Join a geared motor to a robot's shoulder bearing housing, in line within 0.1 mm. Measure inward along the shoulder axis from the inner face of the mounting plate.

The housing's 44 mm spigot stands 3 mm through the plate. Four M4 screws on a 54 mm circle, at 45° to the vertical, come through from outside and reach 6 mm further in. The gearbox's face is at 62, with a 22 mm pilot 2 mm high and four M4 threads on a 32 mm circle.

Between them lie a coupling, 32 mm across, from 17 to 53, and an angle sensor, 42 mm across, from 3 to 13. The coupling's set screws at 25 and 45 and the sensor's plug at 10 must be reached from below after assembly.

The motor weighs 0.8 kg and hangs free behind its face. Torque reaches 8 N m before the coupling slips. Another plate lies 58 above the axis. Two per robot, 400 a year, indoors.

Alignment decides the form. A turned tube can have both its centring bores and its flange face cut in one chucking, so they agree with each other. I make it from 6061-T6 bar, 62 mm long.

The large bore is 44.08 mm: it centres on the spigot and clears the 42 mm sensor. With 48 mm outside, the wall is 2 mm. At 8 N m the full tube sees 8,000 / (2π × 23² × 2) = 1.2 MPa, so the openings do no harm.

A 4 mm end wall has a 22.06 mm bore for the gearbox's pilot and four 4.5 mm holes. Its screws go in through the open end before the lantern is mounted. The 64 mm flange is 6 mm thick and tapped M4, using all of the screws' reach. Three 10 mm ports in a row give access to both set screws and the sensor's plug.

CAD program (build123d, mm):

```python
"""Motor lantern. Turned in line, it centres the gearbox on the bearing housing within 0.1.

z runs outward along the shoulder axis from the robot's middle: the plate's inner face lies at z = 200, the gearbox's face at z = 138. x points down."""

import math
from build123d import *

PLATE_T = 4
PLATE_X = 200
ENCODER = (42, 10)
LANTERN_D = 48
MOTOR_X = 138
MOTOR_PILOT = 22
MOTOR_HOLES_R = 16
COUPLING_X = (147, 183)


def sin(a):
    return math.sin(math.radians(a))


def cos(a):
    return math.cos(math.radians(a))


def ring(r, count, first=0):
    return [(r * cos(first + 360 * k / count), r * sin(first + 360 * k / count)) for k in range(count)]


def at(point, z=(0, 0, 1), x=None):
    """The place whose z axis points along z."""
    x = x or ((0, 1, 0) if abs(Vector(z).normalized().X) > 0.9 else (1, 0, 0))
    z = Vector(z).normalized()
    return Plane(point, Vector(x) - z * Vector(x).dot(z), z).location


def drill(places, d, depth, mode=Mode.SUBTRACT):
    """Round holes down the -z of each place."""
    add([place * Solid.make_cylinder(d / 2, depth, Plane.XY.offset(-depth)) for place in places], mode=mode)


CLEAR = {3: 3.4, 4: 4.5, 5: 5.5, 6: 6.6, 8: 9}


def chamfered(profile, c=0.5):
    """A turned piece's half section (r, z), anticlockwise, with its outer corners broken; a third number gives a corner its own chamfer."""
    out = []
    for k, point in enumerate(profile):
        before, p, after = (Vector(q[:2]) for q in (profile[k - 1], point, profile[(k + 1) % len(profile)]))
        a, b, size = (p - before).normalized(), (after - p).normalized(), point[2] if len(point) > 2 else c
        broken = p.X > 0 and size and a.cross(b).Z > 0.99
        out += [(round(q.X, 4), round(q.Y, 4)) for q in ((p - a * size, p + b * size) if broken else (p,))]
    return out


def turned(profile):
    return Solid.revolve(Face(Wire.make_polygon([(r, 0, z) for r, z in profile])), 360, Axis.Z)


def spots(points, z=0.0):
    return [Pos(x, y, z) for x, y in points]


PLATE_OUT = PLATE_X + PLATE_T
SPIGOT_D = 44
FLANGE_D = 64
SHOULDER_BOLTS = ring(27, 4, 45)
MOTOR_BOLTS = ring(MOTOR_HOLES_R, 4, 45)
FLANGE_T = 6
SHOULDER_SPIGOT = PLATE_T + 3
ENCODER_X, COUPLING_SCREWS, LANTERN_END = PLATE_OUT - SHOULDER_SPIGOT - ENCODER[1], (COUPLING_X[0] + 8, COUPLING_X[1] - 8), MOTOR_X + 4
LANTERN = chamfered([(MOTOR_PILOT / 2 + 0.03, MOTOR_X), (LANTERN_D / 2, MOTOR_X), (LANTERN_D / 2, PLATE_X - FLANGE_T), (FLANGE_D / 2, PLATE_X - FLANGE_T),
                     (FLANGE_D / 2, PLATE_X), (SPIGOT_D / 2 + 0.04, PLATE_X), (SPIGOT_D / 2 + 0.04, LANTERN_END), (MOTOR_PILOT / 2 + 0.03, LANTERN_END, 0)])
LANTERN_PORTS = [at((LANTERN_D / 2, 0, x), (1, 0, 0)) for x in (*COUPLING_SCREWS, ENCODER_X + 1.5)]  # for the coupling's set screws and the encoder's plug

with BuildPart() as lantern:
    add(turned(LANTERN))
    drill(spots(MOTOR_BOLTS, LANTERN_END), CLEAR[4], LANTERN_END - MOTOR_X)
    drill(spots(SHOULDER_BOLTS, PLATE_X), 4, FLANGE_T)
    drill(LANTERN_PORTS, 10, 5)

result = lantern.part
```
